Batteries and radio slide on to our relay drone, and this part guides and holds them: two on the deck, one upside down under the belly. That makes 180 a year, used in rain.

Take the mounting plate as z = 0 and the front end as y = 0. The modules have T-shaped grooves:

| | Battery | Radio |
|---|---|---|
| Mouth width | 24.6 mm | 24.3 mm |
| Inner width | 32.6 mm | 32.3 mm |
| Lips end at z | 4.2 mm | 4.5 mm |
| Roof at z | 7.5 mm | 7.8 mm |

The battery stands on the part, and its groove's blind end stops against the front. The radio hangs from it, comes on from the rear and stops at y = 150. There an M3 x 10 screw locks it through 4 mm of wall, on the centreline at z = 4.5.

M3 x 8 screws come through the plates, 2 or 3 mm thick, at y = 14, 75 and 136. Worst load: 3.1 kg at 3 g, 91 N.

One section has to serve a module that stands and one that hangs. A T with a 24 mm neck and a 32 mm head does both. The head's underside at 4.5 mm carries the radio, and its top at 7.5 mm carries the battery. Side play is 0.15 mm for the radio and 0.3 mm for the battery.

The lips stand out 4 mm and are 3 mm thick. Even if 20 mm of one lip took all 91 N, it would bend at 91 x 4 / 30 = 12 MPa. So 6061 is enough, milled from bar.

Weight matters more on an aircraft. Two windows of 46 x 16 mm between the screws take out 28 g, a third of the solid piece.

The head's corners have a 4 mm radius, which helps a groove to find either end. The three plate screws go into through threads. The lock thread in the rear face is 7 mm deep for 6 mm of screw, and it ends short of the last plate screw.

The part in build123d (millimetres):

```python
"""Rail."""

from functools import cache
from build123d import *

CORE = {2: 1.6, 3: 2.5, 4: 3.3, 5: 4.2}  # tap drills
RUN_OUT = 1.5  # drilled beyond a blind thread
RAIL_L = 150
RAIL_NECK = 24
RAIL_HEAD = 32
RAIL_NECK_H = 4.5
RAIL_H = 7.5
RAIL_SCREWS, RAIL_WINDOWS, RAIL_WINDOW, RAIL_LOCK_Z, RAIL_LOCK_DEPTH = (14, 75, 136), (44.5, 105.5), (46, 16), 4.5, 7
UNDER = (Align.CENTER, Align.CENTER, Align.MAX)
Y = Vector(0, 1, 0)
Z = Vector(0, 0, 1)


def facing(point, way=Z):
    """A place at point whose z axis looks along way."""
    return Plane(tuple(point), z_dir=way).location


def level(points, z, way=Z):
    return [facing((x, y, z), way) for x, y in points]


def holes(places, d, depth):
    """Holes that go in against each place's z axis."""
    with Locations(*places):
        Cylinder(d / 2, depth, align=UNDER, mode=Mode.SUBTRACT)


def tapped(places, d, depth):
    """Blind threads, with the tap drill's run-out under them."""
    holes(places, d, depth)
    holes(places, CORE[d], depth + RUN_OUT)


def slab(xs, ys, zs, mode=Mode.ADD):
    with Locations((sum(xs) / 2, sum(ys) / 2, sum(zs) / 2)):
        Box(*(abs(b - a) for a, b in (xs, ys, zs)), mode=mode)


def both(half):
    return -half, half


def upward(sketch, z0, z1, mode=Mode.ADD):
    extrude(Plane.XY.offset(z0) * sketch, z1 - z0, dir=Z, mode=mode)


def rounded(w, h, r, at=(0, 0)):
    with BuildSketch() as sketch:
        with Locations(at):
            RectangleRounded(w, h, r)
    return sketch.sketch


def slots(points, length, width, angle=0):
    with BuildSketch() as sketch:
        with Locations(*points):
            SlotOverall(length, width, rotation=angle)
    return sketch.sketch


def rail_head():
    return rounded(RAIL_HEAD, RAIL_L, 4, (0, RAIL_L / 2))


def rail_windows():
    return slots([(0, y) for y in RAIL_WINDOWS], *RAIL_WINDOW, 90)


@cache
def make_rail():
    """A T section along y that stands on its neck."""
    with BuildPart() as rail:
        slab(both(RAIL_NECK / 2), (0, RAIL_L), (0, RAIL_NECK_H))
        upward(rail_head(), RAIL_NECK_H, RAIL_H)
        upward(rail_windows(), 0, RAIL_H, Mode.SUBTRACT)
        holes(level([(0, y) for y in RAIL_SCREWS], RAIL_H), 3, RAIL_H)
        tapped([facing((0, RAIL_L, RAIL_LOCK_Z), Y)], 3, RAIL_LOCK_DEPTH)
    return rail.part


result = make_rail()
```
